Housing of a heated right-angle vacuum valve. Gas inside: high vacuum to 5 bar absolute; bake-out 150 °C. Datum: where the port axes cross; z runs toward the actuator, x toward the side port.

- Ports: ISO 2861 KF40, 40 mm bore, faces at z = −65 and x = 65, with clamp room behind.
- A 51 mm plate enters from the actuator end, followed by a 42 mm bellows. It seals on a flat ring at z = −25 (seal mean diameter 44.4 mm), pressing with up to 950 N, and lifts 13 mm. Gas passes round it.
- The actuator, 65 mm square, starts at z = 42.7 with a 63 mm recess. It clamps a 62.8 mm flange onto the housing at z = 46. Four M4 screws at x, y = ±27 end at z = 33.5.
- Under that flange a 55 mm step, 1.3 mm high, carries a 54 × 2 mm O-ring.
- A 6.5 × 40 mm heater and two M4 × 8 screws enter from the axial port's side.
- 3,000 a year.

The housing must be gas-tight and spread heat from one cartridge, so it is aluminium 6063-T6 sawn from hollow profile. A casting could leak through pores. It is then turned from three sides, drilled and tapped.

The chamber is 61 mm wide, which leaves 5 mm all round the plate. It narrows to 54 mm at the mouth: the plate still passes, and there is a floor for the O-ring. The 3 mm floor under the seat bends at 950 × 8.3 / (π × 61) / (3² / 6) = 27 MPa, more than the 6 MPa of hoop stress in the 2 mm chamber wall.

The counterbore is 60.6 mm wide and 1.5 mm deep, so the 2 mm cord is squeezed 25%. The spigot is 62.9 mm, which centres the actuator with 0.1 mm play. The block ends at z = 42.5, so a 0.2 mm seam stays open and the screws clamp the flange.

The heater's blind bore, 41.5 mm deep, sits in a corner with 4.4 mm of metal to the chamber. The side port widens to 49 mm inside to ease the flow.

The model, in build123d:

```python
"""Body."""

from math import radians, tan
from build123d import *

REACH = 65  # from either axis to the other port's face
KF_D, KF_RIM, KF_TAPER = 55, 3, 15
KF_RECESS_D, KF_RECESS = 41.2, 2.5
NECK_D, NECK_R, PORT_D = 44.5, 1.5, 40
M4 = (4, 0.7)
TAP_ROOM = 2  # pitches drilled beyond a blind thread
EDGE = 0.3  # edge break
SIDE, CORNER_R, BODY_CHAMFER = 65, 5, 0.5
BODY_START, BODY_END = -28, 42.5
SEAT, MOUTH, MOUTH_D = -25, 46, 54
CHAMBER_D, CHAMBER_TO, CHAMBER_CONE = 61, 24, 10  # room round the open plate, 70% of a port's area
THROAT_D, THROAT_FROM, THROAT_TO = 49, 31.5, 15  # the side port widens inside
THROAT_CONE = 4.5
SPIGOT_D, SPIGOT_PLAY = 63, 0.1
BONNET_GLAND = (60.6, 1.5)
CORNER = 27  # screws and heater, from both middle planes
SCREW_PLACES = [(x, y) for x in (-CORNER, CORNER) for y in (-CORNER, CORNER)]
MAIN_TAP, SMALL_TAP = 11, 9.5  # thread depths
HEATER_AT, EARTH_AT = (-CORNER, -CORNER), (CORNER, -CORNER)
KEEPER_AT = (-1 - CORNER, 6.5 - CORNER)  # a screw whose head laps over the heater's rim
HEATER_D = 6.5
HEATER_BORE = 41.5
CUT = Mode.SUBTRACT


def section(points, rounded=(), radius=0):
    """Half section of a round piece from (r, z) points, with the named corners rounded."""
    with BuildSketch(Plane.XZ) as sketch:
        Polygon(*points, align=None)
        for corner in rounded:
            fillet(sketch.vertices().sort_by_distance(corner)[0], radius)
    return sketch.sketch


def square(z, radius, inset=0):
    with BuildSketch(Plane.XY.offset(z)) as sketch:
        RectangleRounded(SIDE - 2 * inset, SIDE - 2 * inset, radius - inset)
    return sketch.sketch


def tapped(places, thread, depth):
    d, pitch = thread
    with Locations(*places):
        Hole(d / 2, depth)
        Hole((d - pitch) / 2, depth + TAP_ROOM * pitch)


def kf_back(r):
    """Thickness of a KF flange at radius r."""
    return KF_RIM + (KF_D / 2 - r) * tan(radians(KF_TAPER))


def kf_port(length):
    """Flange and neck along z, the face at -REACH."""
    rim, neck = KF_D / 2, NECK_D / 2
    roots = [(neck, kf_back(neck)), (neck, length)]
    with BuildPart() as port:
        revolve(section([(0, 0), (rim - EDGE, 0), (rim, EDGE), (rim, KF_RIM), *roots,
                         (rim - 1, length), (rim - 1, length + 1), (0, length + 1)], roots, NECK_R))
    return Pos(0, 0, -REACH) * port.part


PORT_MOUTH = [(KF_RECESS_D / 2, -REACH), (KF_RECESS_D / 2, KF_RECESS - REACH), (PORT_D / 2, KF_RECESS - REACH)]
THROAT = [(PORT_D / 2, -THROAT_FROM), (THROAT_D / 2, THROAT_CONE - THROAT_FROM), (THROAT_D / 2, -THROAT_TO)]
BONNET = [(BONNET_GLAND[0] / 2, MOUTH), (BONNET_GLAND[0] / 2, MOUTH - BONNET_GLAND[1]), (MOUTH_D / 2, MOUTH - BONNET_GLAND[1])]
CHAMBER = [(MOUTH_D / 2, CHAMBER_TO + CHAMBER_CONE), (CHAMBER_D / 2, CHAMBER_TO), (CHAMBER_D / 2, SEAT), (PORT_D / 2, SEAT)]
SPIGOT_R = (SPIGOT_D - SPIGOT_PLAY) / 2
SPIGOT = [(SPIGOT_R - EDGE, MOUTH), (SPIGOT_R, MOUTH - EDGE), (SPIGOT_R, BODY_END)]

sideways = Rot(0, -90, 0)
with BuildPart() as body:
    extrude(square(BODY_START, CORNER_R), BODY_END - BODY_START)
    chamfer(body.edges().group_by(Axis.Z)[0], BODY_CHAMFER)
    revolve(section([(0, MOUTH), *SPIGOT, (0, BODY_END)]))
    add(kf_port(REACH + BODY_START))
    add(sideways * kf_port(REACH - SIDE / 2))
    revolve(section([(0, MOUTH), *BONNET, *CHAMBER, *PORT_MOUTH[::-1], (0, -REACH)]), mode=CUT)
    revolve(sideways * section([(0, -REACH), *PORT_MOUTH, *THROAT, (0, -THROAT_TO)]), Axis.X, mode=CUT)
    tapped([(*at, BODY_END) for at in SCREW_PLACES], M4, MAIN_TAP)
    tapped([(*at, BODY_START) for at in (EARTH_AT, KEEPER_AT)], M4, SMALL_TAP)
    with Locations((*HEATER_AT, BODY_START)):
        Hole(HEATER_D / 2, HEATER_BORE)

result = body.part
```
